Two joints of a robot arm each end their travel on a pair of these, which soften a slow overrun in oily air before iron meets iron; 4,000 are needed a year. Each stands on a flat seat, where an M6 socket screw clamps a steel sleeve 9 mm across and 15 mm long, with a 12 x 1.5 mm flange at its top. Measured from the screw's axis, an iron lug stands 13 mm behind, a rib may stand 21 mm to one side, the iron landing is 8 mm ahead on one joint and 10 mm on the other, and a housing sweeps past 26 mm above the seat.

It must touch first and then let the iron take the load. I make it a block 40 mm wide, 24 mm along the blow and 22 mm high. Its face stands 12 mm ahead of the screw, so it projects 4 mm past one landing and 2 mm past the other. That leaves 1 mm to the lug and the rib, and 4 mm under the passing housing.

NBR stands the oil. It is pressed in a two-part mould, hence the 1° draft, 4 mm corners and 3 mm round at the top.

The 8.7 mm bore grips the 9 mm sleeve. A counterbore, 13 mm wide and 8.5 mm deep, leaves 13.5 mm of rubber under the sleeve's flange. The screw therefore clamps steel to the seat, the flange holds the rubber down, and the head stays 1 mm below the top.

The model, in CadQuery:

```python
"""Damper."""

import cadquery as cq

DAMPER, DAMPER_SLEEVE, SLEEVE_FLANGE = (40, 24, 22), 9, 12  # across, along the blow, high
GRIP = 15  # what the heads clamp

damper = (
    cq.Workplane("XY")
    .placeSketch(cq.Sketch().rect(DAMPER[0], DAMPER[1]).vertices().fillet(4))
    .extrude(DAMPER[2], taper=1)
    .faces(">Z")
    .edges()
    .fillet(3)
    .faces(">Z")
    .workplane(origin=(0, 0, DAMPER[2]))
    .cboreHole(DAMPER_SLEEVE - 0.3, SLEEVE_FLANGE + 1, DAMPER[2] - GRIP + 1.5)  # the rubber grips its sleeve
)

result = damper
```
